- Floor of a robot's base: carries and earths the electrics. 400 a year.
- Datum: middle x, deck's front edge y. The base is 760 wide, y −47 to 562.
- Frame above, M4: x ±361 at y 50, 200, 350, 510; x 0, ±200 at y −22.
- Feet, M8, 40 across, 250 N each: (±332, −22), (±361, 535).
- Supply, M4 from below, at most 4 deep: x ±75, y 463, 513.
- Five drivers, M3: x 0, ±42, ±84; y 286, 398.
- Card, M3: x ±85, y 49, 149. Board, M3: x −80, 20, 80; y 163, 233. Both stand 10 up.
- M4 earth points: (290, 470), (320, 485), (225, 469), (300, 310), (300, 340), (300, 370).
- Air: 64 m³/h enters below, between y 240 and 280.

Everything on the tray must be earthed through it, so I choose zinc-plated steel sheet rather than paint. At 2 mm it takes clinched nuts, standoffs and studs, which leave no loose nuts beneath. It is one flat laser-cut blank, 760 x 609; the frame it is screwed to gives the stiffness, so it has no folds.

The hole sizes follow the fasteners: 4.2 for M3 clinch parts, 4.05 for earth studs, 4.5 and 9 for the screws and feet that pass through. Each foot clamps the sheet against the frame, so the machine's weight doesn't bend it. An M4 x 5 screw goes 3 into the supply, inside the limit of 4.

Air comes in through 24 slots of 36 x 5, about 42 cm² in all. At 64 m³/h that is 4.2 m/s.

CAD program (build123d, mm):

```python
"""Tray."""

from build123d import *

BASE_W = 760
DECK_L = 560
FOOT_H = 20
SHEET_T = 2
FRAME_Z = FOOT_H + SHEET_T
CHEEK_W = 30
CHEEK_X = (BASE_W - CHEEK_W) / 2
PORT_IN = 4
CROSS_YS = (20, 260, 425)
CHIN_Y = -47
FRONT_FOOT, REAR_FOOT_Y = (332, -22), 535
TRAY_YS, TRAY_XS = (50, 200, 350, 510), (-200, 0, 200)
SUPPLY_AT, CARD_AT, BOARD_AT = (0, 488), (0, 99), (0, 198)  # their middles
TRAY_EARTHS = {"inlet": (290, 470, 90), "panel": (320, 485, 90), "supply": (225, 469, 180),
               "fascia": (300, 310, -90), "deck": (300, 340, 180), "hatch": (300, 370, 90)}  # a stud for each lead: x, y and the lug's direction
DRIVER_XS, DRIVER_Y, DRIVER_HOLES = (-84, -42, 0, 42, 84), 342, 112  # Z, R, Y1, Y2, X
SUPPLY_HOLES = (150, 50)
CARD_HOLES = (170, 100)
BOARD_HOLES = [(x, y) for x in (-80, 20, 80) for y in (-35, 35)]
UP = (0, 0, 1)
DOWN = (0, 0, -1)
BOTH, CUT = (-1, 1), Mode.SUBTRACT
CLEAR = {3: 3.4, 4: 4.5, 5: 5.5, 6: 6.6, 8: 9}
CLINCH, STUD_HOLE = 4.2, 4.05  # holes for M3 self-clinching nuts and standoffs, and for M4 studs


def aim(point, way):
    """A place at point whose z points along way."""
    return Plane(origin=point, z_dir=way).location


def four(sides, z=0, centre=(0, 0)):
    """The corners of a rectangle at height z."""
    return [(centre[0] + i * sides[0] / 2, centre[1] + j * sides[1] / 2, z) for i in BOTH for j in BOTH]


def span(size):
    return size if isinstance(size, tuple) else (-size / 2, size / 2)


def rod(d, along, points=((0, 0, 0),), way=UP, mode=Mode.ADD):
    """A cylinder at each point, between two limits along way."""
    a, b = span(along)
    with Locations(*[aim(p, way) * Pos(0, 0, (a + b) / 2) for p in points]):
        Cylinder(d / 2, abs(b - a), mode=mode)


def patch(x, y, r=0, mode=Mode.ADD):
    """A rectangle in a sketch; each size is a pair of limits, or a length about 0."""
    (x0, x1), (y0, y1) = sorted(span(x)), sorted(span(y))
    with Locations(((x0 + x1) / 2, (y0 + y1) / 2)):
        RectangleRounded(x1 - x0, y1 - y0, r, mode=mode) if r else Rectangle(x1 - x0, y1 - y0, mode=mode)


def drill(points, way, d, depth):
    """Holes from a face that looks along way."""
    rod(d, (-depth, 0), points, way, CUT)


TRAY_SCREWS = [(s * (CHEEK_X - PORT_IN), y, FOOT_H) for s in BOTH for y in TRAY_YS] + [(x, FRONT_FOOT[1], FOOT_H) for x in TRAY_XS]
FEET = [(s * x, y, FOOT_H) for s in BOTH for x, y in (FRONT_FOOT, (CHEEK_X - PORT_IN, REAR_FOOT_Y))]
DRIVER_SCREWS = [(x, DRIVER_Y + s * DRIVER_HOLES / 2, FRAME_Z) for x in DRIVER_XS for s in BOTH]
STANDOFFS = four(CARD_HOLES, FRAME_Z, CARD_AT) + [(BOARD_AT[0] + x, BOARD_AT[1] + y, FRAME_Z) for x, y in BOARD_HOLES]


def at_z(points, z):
    return [(p[0], p[1], z) for p in points]


with BuildPart() as tray:
    with BuildSketch(Plane.XY.offset(FOOT_H)):
        patch(BASE_W, (CHIN_Y, DECK_L + SHEET_T), 2)
        with Locations((0, CROSS_YS[1])), GridLocations(14, 0, 24, 1):  # air inlet
            SlotOverall(36, 5, rotation=90, mode=CUT)
    extrude(amount=SHEET_T)
    drill(TRAY_SCREWS + four(SUPPLY_HOLES, FOOT_H, SUPPLY_AT), DOWN, CLEAR[4], SHEET_T)
    drill(at_z(TRAY_EARTHS.values(), FOOT_H), DOWN, STUD_HOLE, SHEET_T)
    drill(FEET, DOWN, CLEAR[8], SHEET_T)
    drill(DRIVER_SCREWS + STANDOFFS, UP, CLINCH, SHEET_T)

result = tray.part
```
